For a walking toy of 1.1 kg we need the upper part of the left foot. Origin on the floor, midway across the foot and 44 from the end of its heel; x outward, y back, z up; mm.

The sole closes it from below at z 5. It is 61 wide and 99 long, y −55 to 44, with 2 mm screws coming up at x ±14, y −35 and 26. The ankle servo rolls ±25° about an axis along y at x −17.2, z 23. It fills y −13.5 to 15.2, reaches 27 outward from the axis and 10 below it, and its corner dips to z 3.

Front and rear, toothed hubs are pushed in from outside along that axis. Their teeth (16, 9 mm over tips, 7.7 over roots, bevelled for the first 0.6) lie 15 to 17.2 from y 0.7, their 9.8 mm heads from there to 19.5. The front hub brings up to 1.3 N m. The whole weight may stand on the toe. The right foot is 6 mm away. 30,000 a year.

The servo must roll inside the foot, so the foot is a low shell with a well right through it: the servo's corner dips below the shell's underside. The well is 30 mm long in y. Toward the other foot it is open above z 13.5.

Two lugs stand at the ends of the well and hold the hubs. The toothed sockets pass the torque: 1.3 N m at 4.2 mm radius is 310 N. Over 16 flanks, 0.65 high and about 1.6 long, that is 19 MPa, which PC-ABS bears. A plain 10 mm bore outside takes each hub's head.

Walls round the well stiffen the shell between the lugs and the toe. The skin is 1.5 to 2 mm thick and slopes down from z 22 to the rim. The sill beside the well is solid and thicker, up to 3.4 mm at its base, and may sink a little on the side toward the other foot. Four bosses take the sole's screws in cored holes. For the screws 6 mm would do, but above such holes the bosses would be solid, nearly 5 mm thick under a skin of about 1.7, and would leave sink marks on the foot's top. So the holes run on up to the skin, 10 to 12 mm deep. The bosses' walls are then about as thick as the skin, and a faint mark may still show.

It is injection moulded upright, with a slide at each end for the lug's seat.

The part in CadQuery (millimetres):

```python
"""Left foot."""

import math
import cadquery as cq

DRAFT = 0.7  # degrees
NOSE = 9
TAIL = 27
COVER_FACE = -10.8
TOP_FACE = 12.2
CASE_MID = (COVER_FACE + TOP_FACE) / 2
YOKE_BACK = 20
YOKE_GAP = 15
OVAL_FLOOR = 17.2
PILOT = 1.6
SCREW_BOSS = 4.6
CROSS_RISE = 13
HIP_ROLL = cq.Vector(17, -2, 202)
CROSS_X = (TAIL - NOSE) / 2
HIP_PITCH = HIP_ROLL + cq.Vector(CROSS_X, -CASE_MID, -(CROSS_RISE + YOKE_BACK))
KNEE = cq.Vector(HIP_PITCH.x, 0, 112)
ANKLE_PITCH = cq.Vector(KNEE.x - CASE_MID, 0, 56)
ANKLE_ROLL = ANKLE_PITCH + cq.Vector(-CROSS_X, CASE_MID, -(CROSS_RISE + YOKE_BACK))
FOOT_X = 33.5
FOOT_HALF = 30.5
TOE = -55
HEEL = 44
SOLE_TOP = 5
FOOT_TOP = 22
FOOT_ROWS = [(SOLE_TOP, -FOOT_HALF, FOOT_HALF, TOE, HEEL), (9, -30.2, 30.2, -54.2, 43.2), (12.3, -29.6, 28.8, -50, 39.5), (16, -28.4, 24.7, -40, 32.5),
             (19, -26.5, 19, -28, 25), (21, -21, 14.3, -17, 18), (FOOT_TOP, -9, 11, -8, 9)]  # z, x from, to, y from, to
FOOT_WELL, WELL_SILL, LUG_R, LUG_OUT, PLUG_D = (-26.9, 12.8), 13.5, 8.5, 19.5, 10
PLUG_SPLINE = (16, 9, 7.7)  # teeth, tip and root diameter between an ankle hub and its lug
SOLE_SCREWS = [(s * 14, y) for s in (1, -1) for y in (-35, 26)]


def outline(plane, corners):
    """A closed wire on a workplane through corners (a, b, radius)."""
    spots = [cq.Vector(a, b, 0) for a, b, _ in corners]
    path = plane
    for k, (spot, (_, _, r)) in enumerate(zip(spots, corners)):
        into = (spot - spots[k - 1]).normalized()
        out = (spots[(k + 1) % len(spots)] - spot).normalized()
        turn = math.atan2(into.cross(out).z, into.dot(out))
        run, sag = r * math.tan(abs(turn) / 2), r / math.cos(turn / 2) - r
        start = spot - into * run
        path = path.lineTo(start.x, start.y) if k else path.moveTo(start.x, start.y)
        if r:
            middle, end = spot + (out - into).normalized() * sag, spot + out * run
            path = path.threePointArc((middle.x, middle.y), (end.x, end.y))
    return path.close().val()


def level(z):
    return cq.Workplane("XY", origin=(0, 0, z))


def skin(wires, ruled=False):
    return cq.Workplane(obj=cq.Solid.makeLoft(wires, ruled))


def box(a0, a1, b0, b1, r=0):
    return [(a0, b0, r), (a1, b0, r), (a1, b1, r), (a0, b1, r)]


def prism(x0, x1, y0, y1, start, end, draft, r=0):
    """A box outline at start, drawn upward to end, where draft has made it smaller."""
    by = (end - start) * math.tan(math.radians(draft))
    top = box(x0 + by, x1 - by, y0 + by, y1 - by, r and r - by)
    return skin([outline(level(start), box(x0, x1, y0, y1, r)), outline(level(end), top)], ruled=True)


def post(d, high, draft, start, way=cq.Vector(0, 0, 1)):
    """The same for a circle."""
    return cq.Solid.makeCone(d / 2, d / 2 - high * math.tan(math.radians(draft)), high, start, way)


def at_screws(shape):
    return cq.Workplane("XY").pushPoints(SOLE_SCREWS).eachpoint(lambda loc: shape.moved(loc))


def spline(count, tip, root):
    return [((root if k % 2 else tip) / 2 * math.cos(k * math.pi / count),
             (root if k % 2 else tip) / 2 * math.sin(k * math.pi / count)) for k in range(2 * count)]


def foot_plan(x0, x1, y0, y1):
    """A rounded outline with bowed sides."""
    wide, middle = x1 - x0, (y0 + y1) / 2
    bow, r, side = 0.035 * (y1 - y0), 0.3 * min(wide, y1 - y0), 2.4 * (y1 - y0)
    over = side * (1 / math.cos(math.atan(0.07)) - 1)
    return [(x0 + bow, y0, r), (x1 - bow, y0, r), (x1 + over, middle, side), (x1 - bow, y1, r), (x0 + bow, y1, r), (x0 - over, middle, side)]


FOOT_WALL = 1.9
LUG_AT = cq.Vector(ANKLE_ROLL.x - FOOT_X, ANKLE_ROLL.y, ANKLE_ROLL.z)


def foot_form(wall=0):
    across, along, up = 1 - wall * 0.8 / FOOT_HALF, 1 - wall * 0.9 / HEEL, 1 - wall / (FOOT_TOP - SOLE_TOP)
    return skin([outline(level(SOLE_TOP + (z - SOLE_TOP) * up), foot_plan(x0 * across, x1 * across, y0 * along, y1 * along))
                 for z, x0, x1, y0, y1 in FOOT_ROWS])


def foot_well():
    """The room in which the ankle servo rolls; above a sill it is open toward the other foot."""
    sill = prism(-50, FOOT_WELL[0], -30, 30, SOLE_TOP - 2, WELL_SILL, DRAFT)
    room = prism(-FOOT_HALF - 5, FOOT_WELL[1], LUG_AT.y - YOKE_GAP, LUG_AT.y + YOKE_GAP, SOLE_TOP - 1, 45, -0.55, r=1)
    return room.cut(sill)


def lug_bore(way):
    """The seat of the ankle's horn (way -1, in front) or idler."""
    start = YOKE_GAP - 0.5
    return (
        cq.Workplane("XZ", origin=(0, way * start, 0))
        .polyline(spline(*PLUG_SPLINE)).close()
        .extrude(-way * (OVAL_FLOOR - start))
        .union(cq.Workplane(obj=post(PLUG_D, 70 - OVAL_FLOOR, -DRAFT, cq.Vector(0, way * OVAL_FLOOR, 0), cq.Vector(0, way, 0))))
        .translate(LUG_AT)
    )


def lug(way):
    foot = [(-LUG_R - 0.15, -9, 0), (LUG_R + 0.15, -9, 0), (LUG_R - 0.15, LUG_R, LUG_R - 0.3), (0.15 - LUG_R, LUG_R, LUG_R - 0.3)]
    crown = [(x - math.copysign(1.7, x), z - 1.7, r and r - 1.7) for x, z, r in foot]
    rows = [(YOKE_GAP, foot), (OVAL_FLOOR + 0.5, foot), (LUG_OUT + 0.2, crown)]
    body = skin([outline(cq.Workplane("XZ", origin=(0, way * y, 0)), corners) for y, corners in rows], ruled=True)
    return body.intersect(prism(-15, 15, -LUG_OUT - 0.1, LUG_OUT + 0.1, -9, LUG_R + 1, 0.6)).translate(LUG_AT)


sole = cq.Vector(0, 0, SOLE_TOP)
boss = post(SCREW_BOSS, FOOT_TOP - SOLE_TOP, -1, sole)
pilot_hole = post(PILOT + 0.06, FOOT_TOP - SOLE_TOP, 0.55, sole)  # cored for a 2 mm thread-forming screw

fittings = (
    prism(-FOOT_HALF, FOOT_WELL[1] + 1.1, LUG_AT.y - YOKE_GAP - 1.1, LUG_AT.y + YOKE_GAP + 1.1, SOLE_TOP, FOOT_TOP, -1, r=2)
    .union(prism(LUG_AT.x - 5.5, LUG_AT.x + 5.5, -36, 36, LUG_AT.z - PLUG_D / 2 - 1.5, FOOT_TOP, -1))  # under the hubs' way in
    .union(at_screws(boss))
    .cut(at_screws(pilot_hole))  # the skin, added later, shuts it: a solid boss would leave a sink mark
    .intersect(foot_form(FOOT_WALL / 2))
)

foot = (
    foot_form()
    .union(lug(1))
    .union(lug(-1))
    .cut(foot_form(FOOT_WALL))
    .union(fittings)
    .cut(lug_bore(1))
    .cut(lug_bore(-1))
    .cut(foot_well())
)

result = foot
```
